Inside a cart's electronics box, four small brackets join removable side walls to the 2 mm floor, and two more stop the battery from sliding inward; one piece should do both jobs, 600 a year. At a wall it meets two M4 studs 16 mm apart, 13 mm above the floor's inner face, and an M4 screw that comes up through the floor midway between them, 13 mm in from the wall. At the battery it meets two M4 studs standing on the floor, 16 mm apart and 13 mm from the battery's upright face, and a jolt of 3 g on the 2.9 kg pack puts 43 N on each of the two stops.

Both places show the same pattern: two studs through one leg, 13 mm from the corner. So an equal-legged angle serves both, turned over. One leg has two 4.5 mm holes, 16 apart; the other has one 5.4 mm hole, also 13 mm from the corner, for a pressed-in M4 nut. At the battery that hole stays empty.

The legs are 22 mm long. A nut 8 mm across then sits flat, clear of the 2 mm bend and 5 mm from the edge. The length of 30 mm takes both studs.

As a stop, the leg sees 43 N at its tip, 18 mm from the bend. On 30 x 2 mm that is 39 MPa, far below the yield of 5052. Laser cutting, one bend and tumbling finish it.

The model, in OpenSCAD:

```openscad
// Angle. One leg lies on z = 0 over two studs; the other stands on x = 0, with a hole for a clinch nut.

$fn = 96;

CLEAR_M4 = 4.5;
CLINCH_HOLE = 5.4;
SHEET_T = 2;
SHEET_BEND = 2;
// one angle serves side plates and battery
ANGLE = 22;
ANGLE_L = 30;
ANGLE_HOLE = 13;
ANGLE_PITCH = 16;
eps = 0.01;

function arc(centre, r, from, to, steps = $fn / 4) =
    [for (i = [0:steps])
        let (a = from + (to - from) * i / steps)
        centre + r * [cos(a), sin(a)]];

// Angle of one sheet thickness, with its bend.
module bent_section(size, thickness, radius) {
    outer = radius + thickness;
    centre = [outer, outer];
    polygon(concat(
        [[size, 0], [size, thickness]],
        arc(centre, radius, 270, 180),
        [[thickness, size], [0, size]],
        arc(centre, outer, 180, 270)
    ));
}

module angle() {
    difference() {
        rotate([90, 0, 0])
            linear_extrude(ANGLE_L, center = true)
                bent_section(ANGLE, SHEET_T, SHEET_BEND);

        for (y = [-ANGLE_PITCH / 2, ANGLE_PITCH / 2])
            translate([ANGLE_HOLE, y, -eps])
                cylinder(d = CLEAR_M4, h = SHEET_T + 2 * eps);

        translate([-eps, 0, ANGLE_HOLE])
            rotate([0, 90, 0])
                cylinder(d = CLINCH_HOLE, h = SHEET_T + 2 * eps);
    }
}

angle();
```
